This beam crosses the back of a wearable lifting suit at shoulder height and carries both arms. The datum lies midway between the two arms' pins, at mid-height of their forks.

- Two upright 20 mm square bars stand behind it at 60 mm left and right, their front faces 10 mm behind the datum. Each offers two M6 screws from behind, 9 mm above and below centre.
- Each arm turns on an upright 10 mm pin at 170 mm, in flanged bushes (12 mm outside, flange 18 × 1) pressed in from above and below.
- The arm's fork is 34.6 mm high inside and needs 0.6 mm of end play. Its closed end begins 20 mm outboard of the pin and swings 10° one way and 30° the other.
- A 5 mm stop dowel stands 16 mm inboard of each pin.

Each arm, with its patient load, weighs 200 N, acting 105 mm outboard and 108 mm ahead of the pin. Indoor use. Two a year.

The fork sets the height: 34.6 mm less two 1 mm flanges and 0.6 mm of play leaves 32. A depth of 20 mm just covers the 18 mm flanges and leaves 4 mm of wall on each side of the bush seats.

The bar ends 12 mm beyond the pins, so it is 364 mm long. Its corners then lie 15.6 mm from the pin axis, inside the 20 mm at which the fork closes, and the arm can turn.

Bending is mild. At the spine screws it is 200 N × 215 mm = 43 N m, which gives 20 MPa through the two screw holes. At the bush seat, 21 N m on the two 4 mm walls gives 15 MPa. The 108 mm lead twists it with 22 N m, about 7 MPa in shear on the full section. Plain 6061-T6 flat bar is enough, sawn to length.

Bush seats and dowel holes are reamed in one jig, so that both arms stop at the same angle.

The model, in build123d:

```python
"""Shoulder beam."""

from functools import cache
from build123d import *

TURN_X = 170
PIN = 10
LEAD = 0.4
BUSH = (PIN, 12, 8, 18)
BUSH_D = BUSH[1]
KNEE_DOWEL, DOWEL, HIP_DOWEL = 4, 5, 6                        # ISO 2338 m6
KNEE_DOWEL_SEAT, DOWEL_SEAT, HIP_DOWEL_SEAT = (d - 0.01 for d in (KNEE_DOWEL, DOWEL, HIP_DOWEL))    # M7
STOP_R = 16
SPINE = 20
SPINE_X = 60
BEAM_H, BEAM_BOLTS = 32, (-9, 9)


def mouths(piece, *diameters):
    """The rims of a piece's holes of these diameters."""
    return piece.edges().filter_by(GeomType.CIRCLE).filter_by(lambda rim: rim.is_closed and round(2 * rim.radius, 2) in diameters)


@cache
def make_shoulder_beam():
    with BuildPart() as beam:
        Box(2 * (TURN_X + 12), SPINE, BEAM_H)
        for side in (1, -1):
            with Locations((side * TURN_X, 0)):
                Hole(BUSH_D / 2)
            with Locations((side * (TURN_X - STOP_R), 0)):
                Hole(DOWEL_SEAT / 2)
            with Locations(*[Plane((side * SPINE_X, 0, z), z_dir=(0, 1, 0)) for z in BEAM_BOLTS]):
                Hole(6 / 2)
        chamfer(mouths(beam, BUSH_D), LEAD)
    return beam.part


result = make_shoulder_beam()
```
